A servo's steering arm, 100,000 a year, for cars that crash often on dusty tracks. Datum: shaft axis at the lower end of the shaft's spline, Z up; mm.

The steel shaft has a 20-tooth spline, 4.0 over the crests and 3.5 at the roots, from z 0 to 3.0. An M2 x 5 pan-head screw, head 4.0 x 1.6, enters its end from above and needs at least 3.5 of thread. The servo's cover rises to z -0.2 under the arm.

Fourteen from the axis the arm carries a steel stud, screwed in from below: M2 x 0.4, threaded for 3.9, with a 3.1 collar. Its ball's centre is 4.2 below the collar face and must lie at z -0.9.

At stall the shaft gives 0.22 N m, so the ball sees 16 N sideways. Nothing may stand above z 11.

The ball's height fixes the stud's seat at z 3.3, so the blade runs above it and well clear of the cover. I mould the arm in acetal, which is tough, takes a tapped thread and costs little.

The splined socket is 3 mm deep. Its flanks carry 0.22 N m / 1.875 mm = 117 N, about 9 MPa. Above it, 1.4 mm of plastic is clamped by the screw, whose head sits in a 4.8 mm recess. That leaves 3.6 mm of screw in the shaft.

The blade is 2.2 mm thick and tapers from the 8.2 mm hub to 4.5 mm. The ball hangs 6.4 mm below its middle, so 16 N twists it with about 100 N mm, under 20 MPa in shear.

The tip is a boss 5 mm across, from z 3.3 to 7.8, so all 3.9 mm of the stud's thread is held. Its hole is cored small, then drilled and tapped through.

CAD program (FreeCAD, mm):

```python
"""Arm. Origin: the middle of the hub's underside."""

import math

import FreeCAD as App
import Part
from FreeCAD import Vector

DRAFT = 0.5
FIT = 0.1
GAP = FIT / 2  # tolerance for picking edges
LEAD_IN = 0.3
EDGE_R = 0.2
END_PLAY = 0.1
SPLINE_D, SPLINE_ROOT_D, SPLINE_TEETH, SPLINE_L = 4, 3.5, 20, 3
ARM_SCREW_HOLE_D = 2.2
ARM_Z, BLADE_Z, ARM_TOP, REACH = 31.2, 35.6, 37.8, 14
HUB_D, HUB_RECESS_D, BLADE_END_W, TIP_D, TIP_Z, TIP_TOP, ARM_EDGE_R = 8.2, 4.8, 4.5, 5, 34.5, 39, 0.5
STUD_THREAD_D = 2


def lean(height):
    """How far a drafted wall leans in over that height."""
    return height * math.tan(math.radians(DRAFT))


def polar(radius, angle):
    return Vector(radius * math.cos(math.radians(angle)), radius * math.sin(math.radians(angle)), 0)


def edges_at(shape, z):
    return [e for e in shape.Edges if abs(e.CenterOfMass.z - z) < GAP]


def serrated(crest_d, root_d, teeth):
    corners = ((root_d, -0.4), (crest_d, -0.12), (crest_d, 0.12), (root_d, 0.4))
    points = [polar(d / 2, (k + share) * 360 / teeth) for k in range(teeth) for d, share in corners]
    return Part.Face(Part.makePolygon(points + points[:1]))


def spline_outline():
    return serrated(SPLINE_D, SPLINE_ROOT_D, SPLINE_TEETH)


def lead_in(x, y, z, diameter, into, size=LEAD_IN):
    """The 45 degree mouth of a bore that runs up (into = 1) or down (-1) from height z."""
    return Part.makeCone(diameter / 2 + size, diameter / 2, size, Vector(x, y, z), Vector(0, 0, into))


blade, top = BLADE_Z - ARM_Z, ARM_TOP - ARM_Z
tip_bottom, tip_top = TIP_Z - ARM_Z, TIP_TOP - ARM_Z
hub_r, blade_r = HUB_D / 2, BLADE_END_W / 2
flank = math.degrees(math.acos((hub_r - blade_r) / REACH))

hub_arc = [polar(hub_r, a) for a in (flank, 180, -flank)]
end_arc = [Vector(REACH, 0, 0) + polar(blade_r, a) for a in (-flank, 0, flank)]
outline = Part.Wire([
    Part.Arc(*hub_arc).toShape(),
    Part.LineSegment(hub_arc[-1], end_arc[0]).toShape(),
    Part.Arc(*end_arc).toShape(),
    Part.LineSegment(end_arc[-1], hub_arc[0]).toShape(),
])
outline.translate(Vector(0, 0, blade))
arm = Part.Face(outline).extrude(Vector(0, 0, top - blade))
arm = arm.makeFillet(ARM_EDGE_R, edges_at(arm, top))

hub = Part.makeCone(hub_r - 2 * lean(blade), hub_r, blade)

tip_base = Part.makeCylinder(TIP_D / 2, BLADE_Z - TIP_Z, Vector(REACH, 0, tip_bottom))
tip_base = tip_base.makeFillet(ARM_EDGE_R, edges_at(tip_base, tip_bottom))

tip = Part.makeCone(TIP_D / 2, TIP_D / 2 - lean(TIP_TOP - BLADE_Z), TIP_TOP - BLADE_Z, Vector(REACH, 0, blade))
tip = tip.makeFillet(ARM_EDGE_R, edges_at(tip, tip_top))

arm = arm.multiFuse([hub, tip_base, tip]).removeSplitter()

# Recess for the screw head
arm = arm.cut(Part.makeCylinder(HUB_RECESS_D / 2, top - blade, Vector(0, 0, blade)))
arm = arm.makeFillet(EDGE_R, [e for e in edges_at(arm, top) if abs(e.Length - math.pi * HUB_RECESS_D) < GAP])
arm = arm.cut(Part.makeCylinder(ARM_SCREW_HOLE_D / 2, top))

# Splined socket, a push fit
arm = arm.cut(spline_outline().extrude(Vector(0, 0, SPLINE_L)))
arm = arm.cut(lead_in(0, 0, 0, SPLINE_ROOT_D, 1, LEAD_IN + END_PLAY))

# M2 thread of the ball stud
arm = arm.cut(Part.makeCylinder(STUD_THREAD_D / 2, tip_top, Vector(REACH, 0, 0)))
arm = arm.cut(lead_in(REACH, 0, tip_top, STUD_THREAD_D, -1, EDGE_R))

result = arm
Part.show(result)
```
